Design the piece that hangs a 2.3 kg gearmotor from a lift's fixed plate and lets it shift 3 mm either way to tension a belt. Take the gearbox axis as datum, with y toward the belt's idlers: the gearbox face has a 40 mm spigot and four M5 on a 52 mm circle, at 45 degrees to the axes. The fixed plate has a 66 x 70 window for the motor and M6 threads at x = ±43, y = 13 and -18. A tensioning screw of M4 pushes toward -y on the centreline, 4 mm above the fixed plate, and the belt pulls with up to 680 N. The pulley's 43 mm flange turns only 7 mm above that plate. One goes into each robot, so 150 a year.

The 7 mm under the pulley decides most of this part. A 6 mm plate of S235 lies on the fixed plate and leaves 1 mm to the flange. The gearbox screws reach in under that flange, so they are countersunk. Their heads take 2.85 mm and leave just over 3 mm of steel beneath.

The same 6 mm gives the tensioning screw an edge to push on: its tip spans from 2 to 6 mm up and bears fully. That edge is straight and lies 30 mm from the axis. The screw also keeps the plate from creeping back under the belt's pull, so friction isn't alone in holding it.

Four slots, 6.6 wide and 12.6 long, give the 3 mm either way. The central hole is 40.3 for the spigot. At 108 mm wide the plate overlaps the window by 21 mm on each side. It is laser-cut, countersunk, tumbled and zinc-plated.

The part in CadQuery (millimetres):

```python
"""Motor plate."""

import cadquery as cq

GEARBOX_PCD = 52
GEARBOX_SPIGOT = 40
MOTOR_BOLTS = [(x, y) for x in (-43, 43) for y in (13, -18)]
MOTOR_PLATE_T = 6
MOTOR_PLATE_EDGE = 30
CLEAR = {3: 3.4, 4: 4.5, 5: 5.5, 6: 6.6, 8: 9}
SUNK_HEAD = {3: 6.72, 4: 8.96, 5: 11.2, 6: 13.44, 8: 17.92}


def mirrored(half):
    """The corners of an outline that is symmetric about x = 0, from those of its right half."""
    return half + [(-x, y) for x, y in reversed(half)]


def make_motor_plate():
    """The jack screw pushes it along its slots to tension the belt, and keeps it from slipping back."""
    t = MOTOR_PLATE_T
    return (
        cq.Workplane("XY")
        .polyline(mirrored([(52, -32), (54, 2), (54, MOTOR_PLATE_EDGE)]))
        .close()
        .extrude(t)
        .edges("|Z")
        .fillet(6)
        .faces(">Z")
        .workplane(origin=(0, 0, t))
        .hole(GEARBOX_SPIGOT + 0.3)
        .faces(">Z")
        .workplane(origin=(0, 0, t))
        .polarArray(GEARBOX_PCD / 2, 45, 360, 4)
        .cskHole(CLEAR[5], SUNK_HEAD[5], 90)
        .faces(">Z")
        .workplane(origin=(0, 0, t))
        .pushPoints(MOTOR_BOLTS)
        .slot2D(CLEAR[6] + 6, CLEAR[6], 90)
        .cutThruAll()
    )


result = make_motor_plate()
```
